A hand-posed toy robot keeps its pose by friction on its ball joints. This piece presses on the ball, and one design should serve all five joints.
- Balls: 8 mm acetal in four joints, 10 mm in the fifth, each in a hard seat with 0.1 mm clearance all round.
- Pocket, measured from the centre of an 8 mm ball: square, 5.4 mm wide in the shell that holds the piece and 6.0 mm in the shell that closes over it, with its back wall at 6.2 mm. For the 10 mm ball the pocket lies 1.1 mm further out.
- Hold at least 30 mN m, yet let a child turn the joint.
- It must not turn with the ball, or fall out while the shells are apart.
- One million a year.

The piece has to be springy and grippy, so I mould it in TPE of about 60 Shore A. A thermoplastic rubber suits a million small mouldings a year.

It is square, 5.8 mm across, so it can't spin with the ball, and the 5.4 mm pocket grips it by 0.2 mm a side. It runs from 2.8 to 6.2 mm from the ball's centre and tapers by 1° to leave the mould.

The hollow has the 8 mm ball's own radius but sits 0.6 mm too close, so the ball squeezes the 2.8 mm of rubber behind it. Settling on the seat gives back 0.1 to 0.25 mm, which leaves 12 to 18 % compression. With the 10 mm ball, 1.1 mm further out, the squeeze starts at 0.5 mm, so the same cup works there.

I expect 65 to 70 mN m at slip; that has to be tested, also after wear.

The part in CadQuery (millimetres):

```python
"""Friction cup."""

import cadquery as cq

DRAFT = 1
BALL = 8
CUP_W, CUP_CORNER, CUP_MOUTH, CUP_BACK = 5.8, 0.8, 2.8, 6.2  # square, 60 Shore A; mouth and back from the ball's centre
CUP_SQUEEZE = 0.6  # the ball gives up 0.1 to 0.25 of it in settling on its seat

profile = cq.Sketch().rect(CUP_W, CUP_W).vertices().fillet(CUP_CORNER).reset()
ball = cq.Workplane("XY").sphere(BALL / 2).translate((0, 0, -CUP_SQUEEZE))

cup = (
    cq.Workplane("XY")
    .workplane(offset=CUP_MOUTH)
    .placeSketch(profile)
    .extrude(CUP_BACK - CUP_MOUTH, taper=DRAFT)
    .cut(ball)
)

result = cup
```
